A glass code disc has to be carried on the tail of a motor shaft, true to its axis, at up to 5,000 rpm and 100 °C.

Distances in mm, rearwards from the rear bearing's face:

- Shaft stub: 5.99 across, ends at 4.6, with an M3 thread in its end. A flat, 2.5 from the axis, runs from 2.4 to the end.
- Bearing: its inner ring, flat from 10.8 to 16.4 across, must be clamped against the shaft's shoulder. The shaft's own bearing journal ends 0.2 short of the ring's face.
- Disc: bore 10.1, 26 across, 0.8 thick, front face at 3.6. It is centred by its track under a microscope and glued.
- A fixed plate with a 25.5 hole surrounds the first 1.2. The board begins at 6.8 and has an 8 mm hole.

The angle to the shaft must come back after the part has been off. 100,000 a year.

Running true matters most, so the hub is turned, with bore, nose and disc seat cut in one chucking. Free-cutting brass C360 suits that.

The nose is 14 mm across and bears only on the bearing's inner ring. The hub is 5.0 mm long, 0.4 mm more than the stub, so an M3 screw with a wide collar pulls on the hub and clamps the ring, rather than stopping on the shaft.

An 18 mm flange, 1 mm thick, carries the disc at 3.6 mm. The boss behind it is 10 mm across, which leaves the disc 0.1 mm of play to be centred before the glue sets.

The bore is 6 mm, a close pilot on the stub. Its last 2.4 mm is broached to a D, 2.51 mm from the axis. With 0.01 mm of play on a flat 1.65 mm wide each side, and 0.005 mm more from the pilot, the hub can turn about 0.5 degrees each way, so it comes back to within about 1 degree. In this ten-pole motor that is 5 electrical degrees, which costs under 0.5% of the torque.

The model, in CadQuery:

```python
"""Encoder hub, about Z, the shaft's axis. The rear bearing's face is at z = -77, and rearwards is -Z."""

import cadquery as cq

REAR_BEARING_BACK = -77
STUB_FLAT = 2.5
HUB_NOSE_D, HUB_FLANGE_D, HUB_BOSS_D, HUB_BORE, HUB_FLAT = 14, 18, 10, 6, STUB_FLAT + 0.01
HUB_FLANGE = -79.6
DISC_FRONT = -80.6
HUB_END = -82


def section(*points):
    """Half of a round piece's section, ready to be revolved about Z: (diameter, z)."""
    return cq.Workplane("XZ").polyline([(d / 2, z) for d, z in points]).close()


def hub_outline():
    return [(HUB_NOSE_D, REAR_BEARING_BACK), (HUB_NOSE_D, HUB_FLANGE), (HUB_FLANGE_D, HUB_FLANGE), (HUB_FLANGE_D, DISC_FRONT),
            (HUB_BOSS_D, DISC_FRONT), (HUB_BOSS_D, HUB_END + 0.3), (HUB_BOSS_D - 0.6, HUB_END)]


hub = (
    section(*hub_outline(), (0, HUB_END), (0, REAR_BEARING_BACK))
    .revolve(360, (0, 0), (0, 1))
    .faces(">Z")
    .workplane(origin=(0, 0, REAR_BEARING_BACK))
    .cskHole(HUB_BORE, HUB_BORE + 0.6, 90)
)

# the D that fits the stub's flat
flat = cq.Workplane("XY", origin=(0, HUB_FLAT, HUB_END)).box(
    HUB_BORE - 1, 1, HUB_FLANGE - HUB_END, centered=(True, False, False)
)

result = hub.union(flat)
```
